The floor closes the underside of a driverless forklift's body and carries ballast; 150 are needed a year. Measure x from the bumper's front and y from the midline. The side walls' inner faces lie at y ±430 and the body ends at x 985. The front wall's inner face is at x 60, and from y ±240 it runs out to the side walls, slanting back by 21.5°. Its bends have inner radii of 55 mm at y ±240 and 80 mm at the side walls. A steered drive unit, reaching 166 mm from its vertical axis at x 345, is fitted from below. Live charging terminals stand just above floor level behind the front wall, to x 101 and y ±76. From above come two 55 kg blocks (M16 at x 250 and 395, y ±323) and one of 197 kg (M16 at x 640 and 890, y 0). From below come a bumper carrier (M8 at x 95, y ±180, and x 300, 560 and 820, y ±414) and two anti-tip pads (M12 at x 330, y ±325). A sensor lead passes at x 150, y 260 in a 30 mm grommet.

Ballast, bumper and pads all screw into this plate, and weight this low helps the truck, so I make it thick: 25.4 mm of S235. That gives the M16 screws a thread 1.6 diameters long without welded nuts, and adds about 130 kg of ballast.

It is plasma-cut to follow the walls, with a narrow gap for the weld. Holes are drilled after welding, so distortion does not shift them.

The well is 360 mm across, which leaves 14 mm round the widest part of the drive unit as it comes up. At the front a notch 190 mm wide runs back to x 120. Without it, the lower live terminal would sit about 1 mm above the steel, with only air and paint between. The notch's inner corners have a 20 mm radius.

The model, in build123d:

```python
"""Floor."""

import math
from build123d import *

T5 = 4.76
T25 = 25.4
SEAM = 0.1  # root gap of a welded joint
SIDE_Y = 435
BODY_END = 985
SKIRT_X = 55
SKIRT_FLAT = 240
SKIRT_ANGLE = 21.5
SKIRT_CREASE = 60
SKIRT_CORNER = 85
FLOOR_BORE = 30
EDGE_LEAD = (150, 260, 73)
PAD_X = 330
PAD_Y = 325
NOSE_WEIGHT_Y = (224, 422)
NOSE_WEIGHT_SCREWS = (250, 395)
FLOOR_WEIGHT_SCREWS = (640, 890)
DRIVE_X = 345
WELL_R = 180
CARRIER_SCREWS = [(x, s * y) for s in (-1, 1) for x, y in ((95, 180), (300, 414), (560, 414), (820, 414))]
FLOOR_NOTCH = (120, 95)
X, Y, Z = Vector(1, 0, 0), Vector(0, 1, 0), Vector(0, 0, 1)
CUT = Mode.SUBTRACT


def sin(angle):
    return math.sin(math.radians(angle))


def tan(angle):
    return math.tan(math.radians(angle))


def plan(z):
    """Sketch plane seen from above: (x, y), thickness upward."""
    return Plane((0, 0, z), X, Z)


def flank(y):
    """Sketch plane seen from the near side: (x, z), thickness toward -y."""
    return Plane((0, y, 0), X, -Y)


def at(point, axis=Z, x_dir=None):
    """The place of a piece whose own z lies along axis."""
    axis = Vector(axis).normalized()
    if x_dir is None:
        x_dir = Y - axis * axis.Y if abs(axis.X) > 0.7 else X - axis * axis.X
    return Location(Plane(Vector(point), x_dir, axis))


def path(points, closed=True):
    """Lines through corners (u, v) or (u, v, radius), joined by tangent arcs."""
    spots = [Vector(p[0], p[1]) for p in points]
    stops, edges = [], []
    for k, here in enumerate(spots):
        radius = points[k][2] if len(points[k]) > 2 else 0
        if not radius:
            stops.append((here, None, here))
            continue
        back, on = (spots[k - 1] - here).normalized(), (spots[(k + 1) % len(spots)] - here).normalized()
        half = back.get_angle(on) / 2
        crown = here + (back + on).normalized() * (radius / sin(half) - radius)
        stops.append((here + back * (radius / tan(half)), crown, here + on * (radius / tan(half))))
    for k, (start, crown, end) in enumerate(stops):
        if crown is not None:
            edges.append(Edge.make_three_point_arc(start, crown, end))
        following = stops[(k + 1) % len(stops)][0]
        if (closed or k + 1 < len(stops)) and (following - end).length > 1e-4:
            edges.append(Edge.make_line(end, following))
    return edges


def outline(points):
    return Face(Wire(path(points)))


def astride(points):
    """A half outline at positive v, completed by its mirror image."""
    return [*points, *[(p[0], -p[1], *p[2:]) for p in reversed(points) if p[1]]]


def beside(points, gap, closed=False):
    """The corners of a parallel line, gap to the left."""
    spots, out = [Vector(p[0], p[1]) for p in points], []
    for k, here in enumerate(spots):
        come = (here - spots[k - 1]).normalized() if closed or k else None
        go = (spots[(k + 1) % len(spots)] - here).normalized() if closed or k + 1 < len(spots) else come
        come = go if come is None else come
        left = (Z.cross(come) + Z.cross(go)).normalized()
        spot = here + left * (gap / left.dot(Z.cross(go)))
        radius = points[k][2] if len(points[k]) > 2 else 0
        out.append((spot.X, spot.Y, radius and radius - math.copysign(1, come.cross(go).Z) * gap))
    return out


def plate(plane, points, thickness, mode=Mode.ADD):
    extrude(plane * outline(points), thickness, dir=plane.z_dir, mode=mode)


def bosses(points, axis, d, length, mode=Mode.ADD):
    with Locations(*[at(p, axis) for p in points]):
        Cylinder(d / 2, length, align=(Align.CENTER, Align.CENTER, Align.MIN), mode=mode)


def holes(points, axis, d, depth):
    bosses(points, axis, d, depth, CUT)


def grid(us, vs):
    return [(u, v) for u in us for v in vs]


def flat_piece(points, thickness, drilled=(), windows=(), plane=flank):
    """A cut plate about its own mid-plane. drilled: (d, [(u, v), ...])."""
    with BuildPart() as piece:
        base = plane(0).offset(-thickness / 2)
        plate(base, points, thickness)
        for window in windows:
            plate(base, window, thickness, CUT)
        for d, spots in drilled:
            holes([base.from_local_coords(p) for p in spots], base.z_dir, d, thickness)
    return piece.part


SKIRT_KNEE = SKIRT_X + (SIDE_Y - SKIRT_FLAT) * tan(SKIRT_ANGLE)
SKIRT_PLAN = [(BODY_END, SIDE_Y), (SKIRT_KNEE, SIDE_Y, SKIRT_CORNER), (SKIRT_X, SKIRT_FLAT, SKIRT_CREASE), (SKIRT_X, 0)]
NOSE_WEIGHT_MID = sum(NOSE_WEIGHT_Y) / 2

*rim, (front, _, _) = beside(SKIRT_PLAN, T5 + SEAM)

result = flat_piece(astride([*rim, (front, FLOOR_NOTCH[1]), (*FLOOR_NOTCH, 20)]), T25, plane=plan, drilled=[
    (2 * WELL_R, [(DRIVE_X, 0)]), (FLOOR_BORE, [EDGE_LEAD[:2]]), (8, CARRIER_SCREWS), (12, grid([PAD_X], (-PAD_Y, PAD_Y))),
    (16, grid(NOSE_WEIGHT_SCREWS, (-NOSE_WEIGHT_MID, NOSE_WEIGHT_MID)) + grid(FLOOR_WEIGHT_SCREWS, [0]))])
```
